- Lower half of a small indoor quadcopter's body. Datum: centre, joint plane z = 0; u runs out along four diagonal arms, v across (mm).
- Upper half: 1.4 × 5 screws from below at u 40 and at u 79.6, v ±9.6; spigots 2.8 across, 0.6 deep, those at u 79.6 on the rotor drive's ears, 0.9 thick, which are clamped between the halves.
- Each arm's end: motor 7 across at u 75.1, lower face z −11, which must not creep down and needs cooling air. Rotor shaft 1.6 across at u 84.1, with a head 2.5 across at z −14.6 to −14.1, tail at z −16.6, to be backed from outside during assembly; its gear, 14.8 across, turns at z −14.1 to −12.1.
- Circuit board: underside z 0.2, screws 18.2 from the centre on x and y.
- Belly: meets z −6, screws at (±21.2, ±13). Plugs 7.8 × 2.8 on its leads pass up from it near (±11.2, 17).
- Skid pegs 2.8 at u 33; light lens 8.6 × 4.2 and its 11 × 5.4 board at u 50.5.
- Lift 0.32 N an arm; 1 m falls at 83 g.
- 200,000 a year.

The shell must be light and survive falls, so it is moulded in polypropylene with 0.8 mm walls. The joint plane is the parting plane.

Screw heads sit in 3.1 mm wells at z −1.3, so a 5 mm screw reaches 3.7 mm above the joint plane. At the arm's end the ears take 0.9 mm of that and leave 2.8 mm in the upper half, twice the screw's diameter. There the wells open as flutes up the pod's sides.

A rib in each pod ends at z −11.2, 0.2 mm under the motor's edge, and stops it from creeping out. Four slots of 5 × 1.2 mm in the floor let its air leave. A 2.4 mm hole in a raised foot brings the shaft's tail flush with the outside, where an anvil can back it.

The lead holes are 8.6 mm, because a 7.8 × 2.8 plug measures 8.3 across its corners. Posts carry the circuit board, and bosses take the belly's screws. A 28 × 24 mm window in the middle saves mass.

The model, in FreeCAD:

```python
"""Lower shell."""

import math

import FreeCAD as App
import Part
from FreeCAD import Vector

WALL = 0.8  # polypropylene
DRAFT = 1
FINE_DRAFT = 0.5  # ribs, bosses and bores
ROTOR_SQUARE = 119
ROTOR_U = ROTOR_SQUARE / math.sqrt(2)
SCREW_L = 5
PILOT_D, CLEAR_D, BOSS_D, WELL_D, TIP_ROOM = 1.1, 1.6, 3, 3.1, 0.6
SKIN_ROWS = [
    (17.7, 17.7, 0, 6, 1.2),
    (19.5, 15.9, 4, 6, 1.2),
    (22.5, 14.2, 12, 6, 1.2),
    (26, 12.8, 20, 6, 1.2),
    (31, 11.1, 27.5, 6, 1.3),
    (36.5, 9.8, 34.5, 6, 1.6),
    (42, 8.6, 41, 5.4, 1.7),
    (47.5, 7.7, 47, 4.7, 1.4),
    (53, 6.9, 53, 4.6, 1.2),
    (57.5, 6.6, 57.5, 4.6, 1.2),
    (61.5, 7.1, 61.5, 5.2, 1.6),
    (64, 8.2, 64, 9, 3),
    (68, 10, 68, 16.2, 4.1),
    (73, 12.2, 73, 16.2, 4.4),
    (77, 13.3, 76, 16.2, 4),
    (81.5, 13.6, 78, 16.2, 3.4),
    (86, 12.1, 79, 16.2, 2.4),
    (89.8, 9.2, 79.8, 16.2, 1.3),
    (92.2, 5.6, 80.3, 16.2, 0.6),
    (93.2, 2.4, 80.6, 16.2, 0.3),
    (93.2, 0, 80.8, 16.2, 0.3),
]
UNDERSIDE, POD_BOTTOM = -SKIN_ROWS[0][3], -SKIN_ROWS[-1][3]
COLLAR_U, COLLAR_BOW, COLLAR_W, COLLAR_PROUD = 56.9, 1.1, 2, 0.3
CAP_U = 80.5
POD_FOOT_D, POD_FOOT_H, ANVIL_D = 9, 0.4, 2.4
POD_SCREW, ROOT_SCREW_U, WELL_SEAT, REGISTER = (79.6, 9.6), 40, -1.3, 0.6
MODULE = 0.3
PINION_TEETH = 12
GEAR_TEETH = 48
MOTOR_U = ROTOR_U - MODULE * (PINION_TEETH + GEAR_TEETH) / 2
MOTOR_FACE = -11
SLIP = 0.2
OUTLET_SIZE, OUTLETS = (5, 1.2), [(MOTOR_U - 1.2, v) for v in (-5.2, -3, 3, 5.2)]  # the motor's air leaves through the pod's floor
BOARD_T = 0.8
FLIGHT_HOLE = 12.9
FLIGHT_Z = 0.2
LIGHT_U = 50.5
LIGHT_SIZE = (11, 5.4)
LIGHT_Z = -2.3
LENS_SIZE = (8.6, 4.2)
LENS_FLANGE = 0.9
LEAD_HOLE, LEAD_HOLE_D = (11.2, 17), 8.6  # passes the plugs
BELLY_EAR = (21.2, 13)
SKID_U = 33
SKID_PEG_D = 2.8
SKID_TOP = -1
SKID_SEAT = UNDERSIDE - 0.4


def slope(angle):
    return math.tan(math.radians(angle))


def both(x, y):
    return [(x, y), (x, -y)]


def pair(x, y):
    return [(x, y), (-x, y)]


def pin(d, tip, root, at, draft=FINE_DRAFT):
    """Round bosses or cored holes along z, d across at their tip and growing toward their root."""
    height, low = abs(root - tip), min(tip, root)
    if not draft:
        return [Part.makeCylinder(d / 2, height, Vector(x, y, low)) for x, y in at]
    radii = (d / 2, d / 2 + height * slope(draft))
    if tip > root:
        radii = radii[::-1]
    return [Part.makeCone(radii[0], radii[1], height, Vector(x, y, low)) for x, y in at]


def outline(length, width, corner, z):
    """A rectangle round the z axis, its corners rounded if asked."""
    x, y = length / 2 - corner, width / 2 - corner
    centres = [Vector(x, y, z), Vector(-x, y, z), Vector(-x, -y, z), Vector(x, -y, z)]
    if not corner:
        return Part.makePolygon(centres + centres[:1])
    arcs = [Part.makeCircle(corner, c, Vector(0, 0, 1), 90 * i, 90 * i + 90) for i, c in enumerate(centres)]
    edges = []
    for i, arc in enumerate(arcs):
        edges += [Part.makeLine(arcs[i - 1].Vertexes[-1].Point, arc.Vertexes[0].Point), arc]
    return Part.Wire(edges)


def pad(length, width, root, tip, corner=0.0, at=((0, 0),), draft=FINE_DRAFT):
    """Ribs, pads or pockets along z, length x width at their root and shrinking toward their tip."""
    base = outline(length, width, corner, root)
    if draft:
        shrink = abs(tip - root) * slope(draft)
        end = outline(length - 2 * shrink, width - 2 * shrink, max(corner - shrink, 0), tip)
        solid = Part.makeLoft([base, end], True, True)
    else:
        solid = Part.Face(base).extrude(Vector(0, 0, tip - root))
    return [solid.translated(Vector(x, y, 0)) for x, y in at]


def eased(points):
    """A control polygon with its corners cut."""
    out = [points[0]]
    for before, here, after in zip(points, points[1:], points[2:]):
        out += [(before + here) / 2, (before + here * 6 + after) / 8]
    return [*out, (points[-2] + points[-1]) / 2, points[-1]]


def skin_section(row):
    """Control points of one section, from the rim to the spine."""
    u, v, spine, deep, lean = row
    span = math.hypot(u - spine, v)
    points = [(0, 0), (0.1, -0.25 * deep), (0.55 * lean, -0.62 * deep), (lean, 0.9 - deep), (lean + 0.9, -deep), (lean + 2.2, -deep),
              ((lean + 2.2 + span) / 2, -deep), (span, -deep)]
    return eased([Vector(u + (spine - u) * s / span, v * (1 - s / span), z) for s, z in points])


def skin(inset=0.0):
    """One arm's quarter of the shell as a solid, inset from the outside."""
    net = list(zip(*(eased(line) for line in zip(*(skin_section(row) for row in SKIN_ROWS)))))
    last, top, sections = len(net) - 1, len(net[0]) - 1, []
    for i, row in enumerate(net):
        poles = []
        for j, point in enumerate(row):
            along = Vector(1, -1, 0) if i == 0 else Vector(0, -1, 0) if i == last else net[i + 1][j] - net[i - 1][j]
            across = Vector(0, 0, -1) if j == 0 else Vector(0, -1, 0) if j == top else row[j + 1] - row[j - 1]
            if j == top and i in (0, last):
                outward = Vector(0, 0, -1)
            else:
                outward = along.cross(across)
                outward.normalize()
            poles.append(point - outward * inset)
        curve = Part.BSplineCurve()
        curve.buildFromPolesMultsKnots(poles, [4] + [1] * (top - 3) + [4], [float(k) for k in range(top - 1)], False, 3)
        sections.append(Part.Wire([curve.toShape()]))
    flank = Part.makeLoft(sections, False, False, False, 8).Faces[0]
    rim = min(flank.Edges, key=lambda e: abs(e.CenterOfMass.z))
    waist = min(flank.Edges, key=lambda e: abs(e.CenterOfMass.x - e.CenterOfMass.y))
    centre = Vector(0, 0, 0)
    crown, corner = sorted((v.Point for v in waist.Vertexes), key=lambda p: p.x)
    spoke = Part.makeLine(centre, corner)
    mitre = Part.Face(Part.Wire([waist, Part.makeLine(crown, centre), spoke]))
    xz = (centre, Vector(0, 1, 0))
    seam = Part.Face(Part.Wire([rim, spoke, spoke.mirror(*xz), rim.mirror(*xz)]))
    shell = Part.Shell([flank, mitre, flank.mirror(*xz), mitre.mirror(*xz), seam])
    shell.sewShape()
    return Part.Solid(shell)


def on_skin(body, start, way, lift):
    """The point where a ray from the seam plane leaves the skin, lifted off it."""
    ray = Part.makeLine(start, start + way * 20).common(body)
    point = max((v.Point for v in ray.Vertexes), key=lambda p: (p - start).Length)
    face = min(body.Faces, key=lambda f: f.distToShape(Part.Vertex(point))[0])
    normal = face.normalAt(*face.Surface.parameter(point))
    if normal.dot(way) < 0:
        normal = normal * -1
    return point + normal * lift


def collar(body):
    """The low ridge round the neck of an arm."""
    across, sections = Vector(COLLAR_W / 2, 0, 0), []
    for angle in range(6, 180, 12):
        way = Vector(0, math.cos(math.radians(angle)), -math.sin(math.radians(angle)))
        start = Vector(COLLAR_U - COLLAR_BOW * way.y ** 2, 0.001, -0.1)  # a hair off the spine, where the flanks meet
        crest, foot = (on_skin(body, start, way, lift) for lift in (COLLAR_PROUD, -COLLAR_PROUD))
        sections.append([crest, foot + across, foot - across])
    first, last = ([p + Vector(0, 0, 1.3) for p in end] for end in (sections[0], sections[-1]))
    wires = [Part.makePolygon(corners + corners[:1]) for corners in (first, *sections, last)]
    band = Part.makeLoft(wires, True, False, False, 8)
    return band.common(Part.makeBox(20, 40, 20, Vector(COLLAR_U - 10, -20, -20)))


def niches(wide, top):
    """The two flutes up the sides of a pod in which its screws are driven."""
    return pad(wide + 0.3, wide + 8.3, POD_BOTTOM - 1, top, wide / 2 + 0.1, both(POD_SCREW[0], POD_SCREW[1] + 4))


def lower_arm():
    post_d, lens_seat = WELL_D + 2 * WALL, LIGHT_Z - LENS_FLANGE
    root_screw, skid, light, foot = [(ROOT_SCREW_U, 0)], [(SKID_U, 0)], [(LIGHT_U, 0)], [(CAP_U + 1, 0)]
    screws = root_screw + both(*POD_SCREW)

    room = skin(WALL).cut(
        niches(post_d, 0)
        + pin(post_d, 0, UNDERSIDE, root_screw)
        + pin(SKID_PEG_D + 2 * WALL, SKID_TOP, UNDERSIDE, skid, DRAFT)
        + pad(5, WALL + 0.1, POD_BOTTOM, MOTOR_FACE - SLIP, at=[(MOTOR_U - 5.1, 0)])  # keeps the motor from creeping out of its sleeve
        + pad(LIGHT_SIZE[0] + 2, LIGHT_SIZE[1] + 1.8, UNDERSIDE, LIGHT_Z + BOARD_T - 0.2, 1.8, light)
    )

    body = skin()
    arm = body.fuse(collar(body)).cut(room)
    arm = arm.fuse(
        pin(POD_FOOT_D, POD_BOTTOM - POD_FOOT_H, POD_BOTTOM + WALL / 2, foot, 30)
        + pin(SKID_PEG_D + 2.2, SKID_SEAT, UNDERSIDE + 0.5, skid, 20)
    )
    return arm.cut(
        # foot, dished inside under the shaft's head
        pin(POD_FOOT_D - 0.8, POD_BOTTOM - POD_FOOT_H + WALL, POD_BOTTOM + 1.5 * WALL, foot, 30)
        # way for the shaft's tail
        + pin(ANVIL_D, POD_BOTTOM + 2, POD_BOTTOM - 1, [(ROTOR_U, 0)], 0)
        + pad(*OUTLET_SIZE, POD_BOTTOM - 1, POD_BOTTOM + 2, 0.5, OUTLETS, 0)
        + niches(WELL_D, WELL_SEAT)
        + pin(WELL_D, WELL_SEAT, UNDERSIDE - 1, root_screw)
        + pin(BOSS_D + 0.1, -REGISTER, 1, screws, 3)
        + pin(CLEAR_D, 1, WELL_SEAT - 1, screws, 0)
        + pin(SKID_PEG_D, SKID_TOP, SKID_SEAT - 1, skid)
        + pin(SKID_PEG_D, SKID_SEAT + 0.6, SKID_SEAT - 0.1, skid, 25)
        + pad(LIGHT_SIZE[0] + 0.2, LIGHT_SIZE[1] + 0.2, 0, lens_seat, 1.1, light, 0)
        + pad(LENS_SIZE[0] + 0.1, LENS_SIZE[1] + 0.1, 0, UNDERSIDE, 1.6, light, 0)
    )


floor = UNDERSIDE + WALL / 2
arm = lower_arm()
arms = [arm.rotated(Vector(0, 0, 0), Vector(0, 0, 1), angle) for angle in (45, 135, 225, 315)]
flight_r = FLIGHT_HOLE * math.sqrt(2)
flight_posts = pair(flight_r, 0) + both(0, flight_r)
belly_bosses = both(*BELLY_EAR) + both(-BELLY_EAR[0], BELLY_EAR[1])

shell = arms[0].multiFuse(arms[1:]).removeSplitter()
shell = shell.fuse(
    pin(BOSS_D + 0.2, FLIGHT_Z, floor, flight_posts)  # posts of the flight board
    + pin(BOSS_D, UNDERSIDE + SCREW_L - 0.4, floor, belly_bosses)  # bosses for the belly
)
shell = shell.cut(
    pin(PILOT_D, FLIGHT_Z + BOARD_T - SCREW_L - TIP_ROOM, 1, flight_posts, 0)
    + pin(PILOT_D, 0, UNDERSIDE - 1, belly_bosses, 0)
    + pin(LEAD_HOLE_D, floor + 1, UNDERSIDE - 1, pair(*LEAD_HOLE), 0)  # ways for the battery and video leads
    + pad(28, 24, floor + 1, UNDERSIDE - 1, 4, [(0, -3.6)], 0)  # lightening window over the battery
)

result = shell.removeSplitter()
Part.show(result)
```
